This is the bed of a 700 mm linear slide, 300 a year, for dry indoor benches; it bolts down at spacings nobody knows beforehand and takes limit switches anywhere along its sides. Measured from mid-length, centre line and underside, two rails with feet 40 wide stand at y ±45 and z 20, held by M5 screws at y ±30 and ±60, x 0, ±150 and ±300 (also x 280 at y ±30), while a bearing block with its underside at z 21.5 is located by two 5 mm pins at x 290, y ±14. A 150 wide plate closes each end, with M6 screws at (y, z) ±15, 7.5 and ±45, 14.5 and 5 mm pins at ±59.5, 5.5; a stalled motor pushes 3.8 kN on the block's pins and on a plate at z 71.

Bolts at unknown spacing call for slots along the whole length, so the base is a solid 6063-T6 extrusion. 300 lengths of 700 mm make 210 m a year, enough for a die.

Four 6 mm slots on top lie under the rail screws. Their 6.2 mouths leave lips on both sides for the rail foot to bear on. The two 8 mm bolt slots underneath sit at ±45, between the upper ones. Slots 9 deep placed one above the other would leave only 2 mm of the 20. A 6 mm slot in each side takes the switches. There is also an 8 mm slot along the top centre.

An extruded face is not true enough for rails, so two seats 41 wide are milled 1 mm deep. Their inner shoulders, at ±25, set the rails parallel.

The end threads are 17 deep for pull-out strength in soft alloy. Pin holes are reamed to 4.98 for a press fit.

CAD program (CadQuery, mm):

```python
"""Base."""

import math
import cadquery as cq

EDGE = 0.5  # broken edges and lead-in chamfers
PITCH = {3: 0.5, 4: 0.7, 5: 0.8, 6: 1.0}  # ISO metric coarse
DRILL_POINT = 140
BASE_L, BASE_W = 700, 150
SEAT_Z, SEAT_DEEP, SEAT_W = 20, 1, 41  # a milled seat for each rail, whose foot lies against the inner shoulder
BASE_H = SEAT_Z + SEAT_DEEP
BASE_R, DIE_R = 1, 0.4
SLOT_PITCH, SLOT_DEEP = 30, 9
SLOT_8 = (8.2, 2.1, 16.8, 5)  # mouth, lip, width, end of the upright sides: the 30 series' slot, in the middle and underneath
SLOT_6 = (6.2, 2.8, 11, 6.3)  # narrow enough for a rail's flange to bear on both lips
RAIL_SLOTS = [k * SLOT_PITCH for k in (-2, -1, 1, 2)]
FOOT_SLOT_Y = 1.5 * SLOT_PITCH  # for the buyer's bolts
SIDE_SLOT_Z = 8  # slot 6 in each side, for the drop-in nuts of the buyer's limit switches
PORTS = [(side * y, z) for side in (-1, 1) for y, z in ((15, 7.5), (45, 14.5))]  # M6, in two rows against the carriage's push
PORT_TAP = 17
DOWEL_PRESS, DOWEL_SEAT = 4.98, 12  # reamed in the base: 0.012 to 0.032 tight
DOWEL_DRILL, REAM_RUN_OUT = 4.8, 0.5
END_DOWELS = [(side * 59.5, 5.5) for side in (-1, 1)]
FIXED_DOWEL_Y = 14
RAIL_Y = 45
FOOT_W = 40
FIXED_X = 273
FIXED_L = 34
FIXED_DOWELS = [(FIXED_L / 2, side * FIXED_DOWEL_Y) for side in (-1, 1)]  # they carry the thrust: 3.8 kN if a 3 N m motor stalls


def toward_motor(x, y=0, z=0):
    """A place whose z points along the slide to the motor plate, and whose y points up."""
    return cq.Plane(origin=(x, y, z), xDir=(0, 1, 0), normal=(1, 0, 0))


def toward_far(x, y=0, z=0):
    return cq.Plane(origin=(x, y, z), xDir=(0, -1, 0), normal=(-1, 0, 0))


def drilled_depth(d, tapped):
    """The tap drill runs two pitches past the thread."""
    return tapped + 2 * PITCH[d]


def blind_hole(d, depth, core, drilled):
    """What a drill, and the tap or reamer after it, take away below z = 0."""
    point = core / 2 / math.tan(math.radians(DRILL_POINT / 2))
    return (
        cq.Workplane("XZ")
        .polyline([(0, 0), (0, -drilled - point), (core / 2, -drilled), (core / 2, -depth), (d / 2, -depth), (d / 2, 0)])
        .close()
        .revolve(360, (0, 0, 0), (0, 1, 0))
        .val()
    )


def tapped_hole(d, depth):
    return blind_hole(d, depth, d - PITCH[d], drilled_depth(d, depth))


def dowel_hole(d, depth):
    return blind_hole(d, depth, DOWEL_DRILL, depth + REAM_RUN_OUT)


def lead_in(d):
    """The chamfer at the mouth of a bore that opens toward +z."""
    return cq.Solid.makeCone(d / 2 - EDGE, d / 2 + EDGE, 2 * EDGE, cq.Vector(0, 0, -2 * EDGE), cq.Vector(0, 0, 1))


def symmetric(half):
    """An outline from its right half."""
    return [*half, *[(-u, v) for u, v in reversed(half)]]


def t_slot(mouth, lip, width, side):
    outline = symmetric([(mouth / 2, -SEAT_DEEP), (mouth / 2, lip), (width / 2, lip), (width / 2, side), (width / 2 - (SLOT_DEEP - side), SLOT_DEEP)])
    return [*outline, outline[0]]


def turned(y, z, angle):
    """A place in the section."""
    return cq.Location((y, z, 0), (0, 0, 1), angle)


def base_section():
    """As extruded, before the rails' seats are milled."""
    inside = BASE_W / 2 - BASE_R
    return (
        cq.Sketch()
        .push([(0, BASE_H / 2)])
        .rect(BASE_W, BASE_H)
        .reset()
        .push([turned(0, BASE_H, 180), turned(-FOOT_SLOT_Y, 0, 0), turned(FOOT_SLOT_Y, 0, 0)])
        .polygon(t_slot(*SLOT_8), mode="s")
        .reset()
        .push([*[turned(y, SEAT_Z, 180) for y in RAIL_SLOTS],
               *[turned(side * BASE_W / 2, SIDE_SLOT_Z, side * 90) for side in (-1, 1)]])
        .polygon(t_slot(*SLOT_6), mode="s")
        .reset()
        .vertices(cq.selectors.BoxSelector((-inside, -1, -1), (inside, BASE_H + 1, 1)))
        .fillet(DIE_R)
        .reset()
        .vertices("<X or >X")
        .fillet(BASE_R)
        .reset()
    )


def at_points(plane, points, tool):
    """The tool at each point of a plane."""
    return cq.Workplane(plane).pushPoints(points).eachpoint(lambda place: tool.moved(place), True)


BASE_ENDS = (toward_far(-BASE_L / 2), toward_motor(BASE_L / 2))
DOWELS = [(cq.Plane.XY((FIXED_X, 0, BASE_H)), FIXED_DOWELS), *[(end, END_DOWELS) for end in BASE_ENDS]]

base = cq.Workplane("YZ").placeSketch(base_section()).extrude(BASE_L / 2, both=True)

seats = (
    cq.Workplane("XY", origin=(0, 0, SEAT_Z))
    .pushPoints([(0, side * (RAIL_Y + (SEAT_W - FOOT_W) / 2)) for side in (-1, 1)])
    .box(BASE_L, SEAT_W, SEAT_DEEP, centered=(True, True, False), combine=False)
)
base = base.cut(seats)

for end in BASE_ENDS:
    base = base.cut(at_points(end, PORTS, tapped_hole(6, PORT_TAP)))

for plane, points in DOWELS:
    base = base.cut(at_points(plane, points, dowel_hole(DOWEL_PRESS, DOWEL_SEAT)))
    base = base.cut(at_points(plane, points, lead_in(DOWEL_PRESS)))

result = base
```
